Close the top of a jib arm's bearing hub against dust, and give the grease gun a way in. Heights are from the hub's top face.
- Hub: 150 mm outside, 109.95 mm bore, four M6 threads 14 deep on a 132 mm circle.
- In the bore, the upper bearing's outer ring ends 8.75 mm below the face. The cap must not touch it.
- In the middle stand a fixed spindle, which ends 12 mm above the face, a lock nut 80 mm across and a tab washer 85 mm across. The cap turns round them with the arm.
- One M10x1 grease nipple on the axis, thread 6 mm long.
- No load but knocks and the pressure of greasing. Nothing should stick out that a sleeve could catch on, apart from the nipple.
- 120 a year.

The cap has to be hollow and centred, and a turned piece does both in one part. At this number a casting's pattern isn't worth having, so I turn it from 6061 bar.

A spigot of 109.85 mm enters the bore by 4 mm, which centres the cap and leaves 4.75 mm to the bearing's ring. The hollow is 100 mm wide, clear of the tab washer, and rises 18 mm above the hub's face, 6 mm over the spindle's end. Above it 12 mm of metal remains, twice the nipple's thread.

The outside is 160 mm, so the rim overhangs the hub by 5 mm and sheds dust past the joint. The four screws are countersunk to leave the top smooth. They run down through the solid rim, 30 mm deep, so M6x40 screws catch about 10 mm of thread in the hub. The top edge has a 3 mm chamfer.

The model, in CadQuery:

```python
"""Hub cap. z = 0 is the spigot's lower end, so the hub's top face lies at z = 4."""

import cadquery as cq

CLEAR = {4: 4.5, 5: 5.5, 6: 6.6, 8: 9, 10: 11, 12: 13.5, 16: 17.5}
SINK = {4: 9.6, 6: 14.4}

CAP_SPIGOT, CAP_H = 4, 34

spigot = cq.Workplane("XY").circle(109.85 / 2).extrude(CAP_SPIGOT).edges("<Z").chamfer(1)

hub_cap = (
    cq.Workplane("XY", origin=(0, 0, CAP_SPIGOT))
    .circle(160 / 2)
    .extrude(CAP_H - CAP_SPIGOT)
    .edges("<Z")
    .chamfer(1.5)
    .edges(">Z")
    .chamfer(3)
    .union(spigot)
)

# recess from below, with its mouth chamfered
hub_cap = (
    hub_cap.cut(cq.Workplane("XY").circle(100 / 2).extrude(22))
    .faces("<Z")
    .edges(cq.selectors.RadiusNthSelector(0))
    .chamfer(0.5)
)

# centre hole and countersunk screw holes from the top
result = (
    hub_cap.faces(">Z")
    .workplane(origin=(0, 0, CAP_H))
    .hole(10)
    .faces(">Z")
    .workplane(origin=(0, 0, CAP_H))
    .polarArray(132 / 2, 45, 360, 4)
    .cskHole(CLEAR[6], SINK[6], 90)
)
```
